Each finger of an air gripper carries a jaw and rides on two shafts. Take x = 0 at its inner face and z from the gripper's mounting plate, which it must clear. Its piston rod sits at y −10, z 21 and its rack at y 9.1, z 8.5. Both end at x = 0 in a shoulder, with a 4.98 mm shank and an M5 thread from x 6 to 12. A hardened washer, 9 × 1.5 mm, lies under each shoulder; a nut, 8 mm across flats, with a 10 mm spring washer, pulls 1,500 N. A 2 × 12 mm pin crosses the rack along y at x 2.8 and must be kept from turning.

The other finger's 6 mm shafts pass freely at the mirrored points. Two M4 jaw screws sit at z 39, y ±10. The jaw load is 22 N along x at z 71. Yearly need: 6,000.

The shaft clamps set the thickness, not the jaw load. Across the piston rod row the load gives 22 × 50 = 1,100 N mm and only about 5 MPa. The 10 mm plate is made up of 1.5 mm for the washer, 3.6 mm of clamped metal and a 4.9 mm nut pocket. The pockets are 12.8 mm wide to admit an 8 mm socket.

I mill it from 6061-T6 flat bar in two set-ups, as every feature opens to one of the two broad faces, and anodise it. The clamp bores are 5.02 mm, so the shanks locate the plate. The other shafts get 6.6 mm holes, with 0.3 mm all round.

A slot 2.25 mm wide and 4.1 mm deep holds the rack's pin, with 0.3 mm below it, so the shank alone locates the rack. The foot stands 0.5 mm above the plate. The top 15 mm is thinned to 7 mm from outside, which still gives the jaw screws 6.2 mm of full thread between the countersinks.

The part in FreeCAD (millimetres):

```python
"""Finger."""

import FreeCAD as App
import Part
from FreeCAD import Vector

ROD_Y, ROD_Z = 10, 21
RACK_Y, RACK_Z = 9.1, 8.5
LOOSE = 0.2  # of seats that locate nothing
M4, M5 = (4, 0.7, 3.3), (5, 0.8, 4.2)
SINK = 0.4  # countersink at a thread's mouth
LEAD = 0.3
FINGER_W, FINGER_FOOT, FINGER_TOP = 34, 0.5, 46
FINGER_T, TIP_T, TIP_L = 10, 7, 15
FINGER_CORNER, FINGER_EDGE = 0.5, 0.3
JAW_PITCH, JAW_DROP = 20, 7  # two M4 for the user's jaw
NUT_POCKET_D, NUT_POCKET_DEPTH = 12.8, 4.9  # room for an 8 mm socket
PASS_D = 6.6  # clears the other finger's shafts
STUB_D = M5[0]
CLAMP_D = STUB_D + 0.02  # bore of finger and shoulder washer: it passes the crests of M5-6g with the shank's play
WASHER_D, WASHER_T = 9, 1.5
KEY_D = 2
KEY_SLOT_W = KEY_D + 0.25  # the shank alone locates the rack; the nut rolls it to the slot's flanks, and the pinion's backlash allows for that
KEY_ROOM = 0.3  # from the pin to the washer, and to the slot's floor
KEY_Z = WASHER_T + KEY_ROOM + KEY_D / 2  # from the shoulder
KEY_SLOT_L, KEY_SLOT_DEPTH = 13.6, KEY_Z + KEY_D / 2 + KEY_ROOM


def room(*points):
    """The room of a round hole along +x from x = 0, through points (diameter, depth) from its mouth to its axis."""
    profile = [(0, -1), (points[0][0], -1), *points, (0, -1)]
    half = Part.makePolygon([Vector(depth, d / 2, 0) for d, depth in profile])
    return Part.Face(half).revolve(Vector(0, 0, 0), Vector(1, 0, 0), 360)


OWN_SHAFTS = [(-ROD_Y, ROD_Z), (RACK_Y, RACK_Z)]
OTHER_SHAFTS = [(-y, z) for y, z in OWN_SHAFTS]
JAW_HOLES = [(side * JAW_PITCH / 2, FINGER_TOP - JAW_DROP) for side in (-1, 1)]
NUT_SEAT = FINGER_T - NUT_POCKET_DEPTH
WASHER_POCKET_D = WASHER_D + LOOSE


def through(d, length, edge):
    return room((d + 2 * edge, 0), (d, edge), (d, length - edge), (d + 2 * edge, length), (0, length))


def inside(hole, spots):
    """Copies of a hole at spots (y, z) of the inner face."""
    return [hole.translated(Vector(0, y, z)) for y, z in spots]


def slot(x, edge):
    """The outline of the key slot at x, wider by edge all round."""
    r = KEY_SLOT_W / 2 + edge
    a = (KEY_SLOT_L - KEY_SLOT_W) / 2

    def at(y, z):
        return Vector(x, RACK_Y + y, RACK_Z + z)

    return Part.Wire([
        Part.makeLine(at(-a, -r), at(a, -r)),
        Part.Arc(at(a, -r), at(a + r, 0), at(a, r)).toShape(),
        Part.makeLine(at(a, r), at(-a, r)),
        Part.Arc(at(-a, r), at(-a - r, 0), at(-a, -r)).toShape(),
    ])


clamp_hole = room((WASHER_POCKET_D, 0), (WASHER_POCKET_D, WASHER_T), (CLAMP_D + 2 * LEAD, WASHER_T), (CLAMP_D, WASHER_T + LEAD), (CLAMP_D, NUT_SEAT),
                  (NUT_POCKET_D, NUT_SEAT), (NUT_POCKET_D, FINGER_T), (0, FINGER_T))

w, c = FINGER_W / 2, FINGER_CORNER
corners = [
    (-w + c, FINGER_FOOT), (w - c, FINGER_FOOT), (w, FINGER_FOOT + c), (w, FINGER_TOP - c),
    (w - c, FINGER_TOP), (-w + c, FINGER_TOP), (-w, FINGER_TOP - c), (-w, FINGER_FOOT + c),
]
plate = Part.makePolygon([Vector(0, y, z) for y, z in corners + corners[:1]])
finger = Part.Face(plate).extrude(Vector(FINGER_T, 0, 0))
finger = finger.cut(Part.makeBox(FINGER_T, FINGER_W, TIP_L, Vector(TIP_T, -FINGER_W / 2, FINGER_TOP - TIP_L)))
edges = [e for e in finger.Edges
         if any(all(abs(v.X - x) < 1e-5 for v in e.Vertexes) for x in (0, FINGER_T))]
finger = finger.makeChamfer(FINGER_EDGE, edges)
for hole in inside(clamp_hole, OWN_SHAFTS):
    finger = finger.cut(hole)

# The slot for the rack's pin, and its lead-in
finger = finger.cut(Part.Face(slot(0, 0)).extrude(Vector(KEY_SLOT_DEPTH, 0, 0)))
finger = finger.cut(Part.makeLoft([slot(0, LEAD), slot(LEAD, 0)], True, True))

for hole in inside(through(PASS_D, FINGER_T, LEAD), OTHER_SHAFTS):
    finger = finger.cut(hole)
for hole in inside(through(M4[0], TIP_T, SINK), JAW_HOLES):
    finger = finger.cut(hole)

result = finger
Part.show(result)
```
